A spring must shut the lid of a splashproof socket from every angle up to 101 degrees, pressing with about 1 N at a lip 62 from the hinge axis when shut and asking no more than 5 N there when open. It sits round a 4 mm pin on that axis, between lid ribs 22.7 apart, and nothing may reach further than 7.1 from the axis; the fixed cover offers a face 4.5 in front of the axis and below it, and the shut lid one 4.0 in front and above. The air is damp, at -25 to +40 °C, and 400,000 are needed a year.

Turning a lid about a pin is the work of a torsion spring, here coiled from 1.0 stainless spring wire (301).

Twenty coils of 5.6 mean diameter give Ed⁴/64DN = 27 N mm per radian. Wound 140 degrees with the lid shut, the spring gives 65 N mm, which is 1 N at the lip. Opening adds 101 degrees and brings it to 112 N mm, 1.8 N, at a nominal 1,140 MPa in the wire. With ten coils and the same closing force, the open lid would bring it to 1,620 MPa.

The coil's bore is 4.6 and shrinks to about 4.5 when wound, still free of the pin. At a pitch of 1.05 the open lid's coil is 22.2 long and fits between the ribs.

Each leg ends in a 6 mm foot turned back alongside the coil. The feet lie flat on lid and cover, so the wire's end does not dig into the plastic.

The part in CadQuery (millimetres):

```python
"""Lid spring. One spring in two states: preloaded under the shut lid, and wound further under the open one.

The z axis is the hinge axis; in the socket, +y is above it and -x in front of it.
"""

import math

import cadquery as cq

WIRE = 1
COIL_R = 2.8
COIL_PITCH = 1.05
COILS = 20
SPRING_LEG = 5.7
SPRING_FOOT = 6
FOOT_R = 2
LID_LEG_AT = 188
COVER_LEG_AT = 166.5


def bent_wire(begin, corner, end):
    """Two straight pieces of wire with a bend of FOOT_R at the corner."""
    way_in = (corner - begin).normalized()
    way_out = (end - corner).normalized()
    bend_start = corner - way_in * FOOT_R
    bend_end = corner + way_out * FOOT_R
    return [
        cq.Edge.makeLine(begin, bend_start),
        cq.Edge.makeTangentArc(bend_start, way_in, bend_end),
        cq.Edge.makeLine(bend_end, end),
    ]


def along_coil(angle):
    """Level direction along the coil at an angle round the z axis."""
    return cq.Vector(-math.sin(math.radians(angle)), math.cos(math.radians(angle)), 0)


def spring_path(opened):
    """Foot, leg, coil, leg and foot of a lid spring round the z axis, with the lid opened so many degrees."""
    start = LID_LEG_AT - opened
    height = (COILS + (COVER_LEG_AT - start) / 360) * COIL_PITCH
    helix = cq.Wire.makeHelix(COIL_PITCH, height, COIL_R)
    coil = helix.rotate(cq.Vector(0, 0, 0), cq.Vector(0, 0, 1), start).Edges()[0]
    first = coil.startPoint() - along_coil(start) * SPRING_LEG
    last = coil.endPoint() + along_coil(COVER_LEG_AT) * SPRING_LEG
    foot = cq.Vector(0, 0, SPRING_FOOT)
    return cq.Wire.assembleEdges(
        bent_wire(first + foot, first, coil.startPoint())
        + [coil]
        + bent_wire(coil.endPoint(), last, last - foot)
    )


opened = 0

path = spring_path(opened)
result = (
    cq.Workplane(cq.Plane(origin=path.startPoint(), normal=path.tangentAt(0)))
    .circle(WIRE / 2)
    .sweep(path, transition="transformed")
)
```
